An 800 mm mower blade bar is driven straight from the engine at 2,300 rpm with up to 36 N m, and this part joins the two; 300 are needed a year. Taking the bar's top face as zero and up as positive, the bar is 9.53 mm thick and 100 wide, with a 45.1 mm centre hole and four holes for M10 x 20 bolts from below on a 72 mm circle; the crankshaft is 25.4 mm in diameter with a 6.35 mm key from 0.6 mm upward, ends at -5.4, and takes a bolt with a 35 mm washer from below. A belt pulley on the same shaft has its lower face at 37.6, a fixed guard with a 51 mm hole lies at 29 to 31, and the blades hit stones and wet grass.

Everything here turns about one axis, so I turn it from a C45 billet and cut spigot, flange and bore in one holding. That keeps the bar running true to the crankshaft.

A 44.8 mm spigot centres the bar. It is 9 mm long, just less than the bar's thickness, and reaches past the shaft's end by 3.6 mm. The washer therefore presses on the hub, and the centre bolt clamps hub and pulley up the shaft.

The flange is 96 mm across, inside the bar's width, and 12 thick. An M10 x 20 bolt uses 10.5 mm of that thread and stays below the top. Above it a 45 mm neck passes the guard with 3 mm all round and ends against the pulley.

The key sees 36 / 0.0127 = 2.8 kN, about 30 MPa. The reserve is for stones.

The model, in CadQuery:

```python
"""Cutter hub."""

import cadquery as cq

HEAVY = 6.35
FLANGE = 9.53
KEYS = {4: (4, 2.5, 1.8), 6: (6, 3.5, 2.8), 8: (7, 4, 3.3), 6.35: (6.35, 3.6, 2.9)}  # DIN 6885 and 1/4 inch: height, depth in shaft, depth in hub
LEAD_IN = 0.5
CUT_Z = 164
CRANK_D = 25.4
PULLEY_LOW = 218
CUTTER_PCD = 72
CUTTER_NECK = 45
CUTTER_FLANGE = 12
PLAY = 0.5
BAR_Z = CUT_Z + HEAVY + PLAY  # underside of the blade bar


def turned(profile):
    """A round body about z from its half section (radius, z)."""
    return cq.Workplane("XZ").polyline(profile).close().revolve(360, (0, 0, 0), (0, 1, 0))


def hub_keyway(bore, key):
    """A cutter for a keyway in a bore along z, on its +x side."""
    return cq.Workplane("XY").box(bore / 2 + KEYS[key][2], key, 2000, centered=(False, True, True))


def bored(bore, start, end):
    """A through bore from top to bottom, with a lead-in at each end."""
    return [(bore / 2 + LEAD_IN, end), (bore / 2, end - LEAD_IN), (bore / 2, start + LEAD_IN), (bore / 2 + LEAD_IN, start)]


CUTTER_SEAT, CUTTER_SPIGOT = BAR_Z + FLANGE, 9
CUTTER_HUB = [
    (CUTTER_NECK / 2 - 0.6, -CUTTER_SPIGOT),
    (CUTTER_NECK / 2 - 0.1, 0.5 - CUTTER_SPIGOT),
    (CUTTER_NECK / 2 - 0.1, 0),
    (48, 0),
    (48, CUTTER_FLANGE),
    (CUTTER_NECK / 2, CUTTER_FLANGE),
    (CUTTER_NECK / 2, PULLEY_LOW - CUTTER_SEAT),
    *bored(CRANK_D, -CUTTER_SPIGOT, PULLEY_LOW - CUTTER_SEAT),
]


def make_cutter_hub():
    bolt_holes = (
        cq.Workplane("XY")
        .polarArray(CUTTER_PCD / 2, 45, 360, 4)
        .circle(10 / 2)
        .extrude(CUTTER_FLANGE)
    )
    return turned(CUTTER_HUB).cut(hub_keyway(CRANK_D, 6.35)).cut(bolt_holes)


result = make_cutter_hub()
```
